A motor's resolver rotor has to sit at a fixed distance behind the rear bearing. This part sets that distance and turns with the shaft. Lengths are from the bearing's rear face.
- Bearing inner ring: 10.2 outside diameter. The outer ring stands still and must not be touched.
- Resolver rotor: front face at 4.0, bore 5, outside 14.
- Shaft: steel, 6.0 diameter to 3.5, then 5.0. The rotor must not bottom on that step.
- A nut clamps the stack with 1.25 kN.
- The motor's stray field should not be led along to the resolver, which reads angle magnetically.
- 3,000 rpm, 10,000 pieces a year.

Steel would carry the clamp force easily, but would also lead stray field into the resolver. Brass C360 doesn't, and it turns quickly from bar. The steel shaft still leads some field through the ring to the resolver rotor; brass only keeps the ring from adding to it.

The ring is 4.0 long, so it stands 0.5 past the step on the shaft and the rotor seats on the ring alone. The bore is 6.1, which slides over the journal with 0.1 of play. The outside is 9, within the bearing's inner ring, so it can't rub on the part that stands still.

All edges have 0.3 chamfers. That leaves an end face from 6.7 to 8.4 across, or 20 mm², and 1,250 / 20 gives about 62 MPa. The second face is held in place to 0.03 from the first, because any error there shifts or tilts the resolver rotor.

The model, in CadQuery:

```python
"""Resolver spacer. The resolver's rotor seats on it, and it on the bearing's inner ring. The nut is tightened to 1 N m over its own drag:
1.25 kN, or about 60 MPa on the spacer and on the shaft's shoulder in front of the bearing, and 180 in the shaft's relief groove beside the nut's thread.
z = 0 is the bearing's rear face; the constants that end in _Z count from the motor's mounting face."""

import cadquery as cq

LEAD_IN = 0.3
REAR_BEARING, REAR_BEARING_Z = (6, 19, 6), 51.5  # 626, sliding
WAVE_Z = REAR_BEARING_Z + REAR_BEARING[2]
SPACER_BORE = 6.1
SPACER_D = 9
RESOLVER_Z = 61.5
SPACER_LENGTH = RESOLVER_Z - WAVE_Z

spacer = (
    cq.Workplane("XY")
    .circle(SPACER_D / 2)
    .circle(SPACER_BORE / 2)
    .extrude(SPACER_LENGTH)
    .edges("%CIRCLE")
    .chamfer(LEAD_IN)
)

result = spacer
```
